- A sensor lead of 3 mm diameter leaves a gimbal's rolling yoke here, and hangs in a free loop to a fixed post. The box shelters the lead and guides it.
- The datum is the roll motor's front face on its axis. Sizes run forward and downward.
- It hangs on the hub plate, whose flat lower edge is 23 mm below the axis. The plate lies from 2 to 12 mm ahead of the face, and has two M3 threads in that edge, 7 mm ahead and 24 mm apart.
- The lead arrives from the side, 20 mm ahead and 37 mm below, and leaves downward. It must be tied in the box, so that 125 mm always hang free from there to the post; full roll needs 100 mm.
- The box swings 45° each way. The post stands from 2 mm behind the face, and the camera's sweep begins 50 mm ahead.
- No load but the lead's own. Grass and spray.
- 40 a year.

Nothing here carries force, so thin printed PA12 does. The box is 52 mm wide, 33 mm high and 28 mm deep, with walls of 2 mm and a 3 mm roof for the two screws.

Its back is flush with the hub's rear face, so it passes the post with 4 mm to spare at any roll angle. Its front ends 30 mm ahead of the motor, well short of the camera.

The bottom is open. The lead can hang out as its loop needs, water runs out, and a driver reaches the screws in the roof from below. A 9 mm hole goes through both sides at the lead's height, so it can come in from left or right. The upright corners are rounded to 8 mm outside, so the loop doesn't catch on them.

As drawn, the box has nothing to tie the lead to, so the lead can creep through the 9 mm hole until the loop is too short for full roll. Before the box is made, its front wall needs two upright slots for a 2.5 mm cable tie, each 1.5 mm wide and 3 mm high, 3 mm to either side of the middle and 47 mm below the axis.

The model, in build123d:

```python
"""Junction box. Under the roll hub, where the sensor lead leaves the yoke; open below.

The origin is the brief's datum; y runs down and z to the rear, so forward is -z.
"""

from build123d import *

CUT = Mode.SUBTRACT
CLEARANCE = {2: 2.4, 2.5: 2.9, 3: 3.4, 4: 4.5, 5: 5.5, 6: 6.6}
SHAFT_NOSE = 8
SOCKET_DEPTH = 6
TUBE_D = 25
CAGE_TUBE_D = 15
CLAMP_SCREW = {TUBE_D: 17, CAGE_TUBE_D: 12}
CLAMP_T = {TUBE_D: 16, CAGE_TUBE_D: 12}
HUB_T = 10
HUB_CLAMP_X = 30


def rod(a, b, d, mode=Mode.ADD):
    """A round bar from a to b."""
    a, b = Vector(a), Vector(b)
    with Locations(Plane(a, z_dir=b - a)):
        Cylinder(d / 2, (b - a).length, align=(Align.CENTER, Align.CENTER, Align.MIN), mode=mode)


def bore(a, b, d):
    rod(a, b, d, CUT)


def block(x, y, z, mode=Mode.ADD, r=0, along=Axis.Z):
    """A box between limits; a single number stands for -n to n. r rounds the edges along one axis."""
    x, y, z = (sorted(v) if isinstance(v, tuple) else (-v, v) for v in (x, y, z))
    box = Solid.make_box(x[1] - x[0], y[1] - y[0], z[1] - z[0], Plane((x[0], y[0], z[0])))
    add(box.fillet(r, box.edges().filter_by(along)) if r else box, mode=mode)


HUB_FACE = SOCKET_DEPTH - SHAFT_NOSE
HUB_HALF = (HUB_CLAMP_X + CLAMP_T[TUBE_D] / 2, CLAMP_SCREW[TUBE_D] + 6)
JUNCTION = (26, 33, 28)
JUNCTION_SCREWS = (-12, 12)

top, (half, height, depth) = HUB_HALF[1], JUNCTION
with BuildPart() as part:
    block(half, (top, top + height), (HUB_FACE - depth, HUB_FACE), r=8, along=Axis.Y)
    block(half - 2, (top + 3, top + height), (HUB_FACE - depth + 2, HUB_FACE - 2), CUT, r=6, along=Axis.Y)
    bore((-half, top + 14, HUB_FACE - 18), (half, top + 14, HUB_FACE - 18), 9)
    for x in JUNCTION_SCREWS:
        bore((x, top, HUB_FACE - HUB_T / 2), (x, top + 3, HUB_FACE - HUB_T / 2), CLEARANCE[3])

result = part.part
```
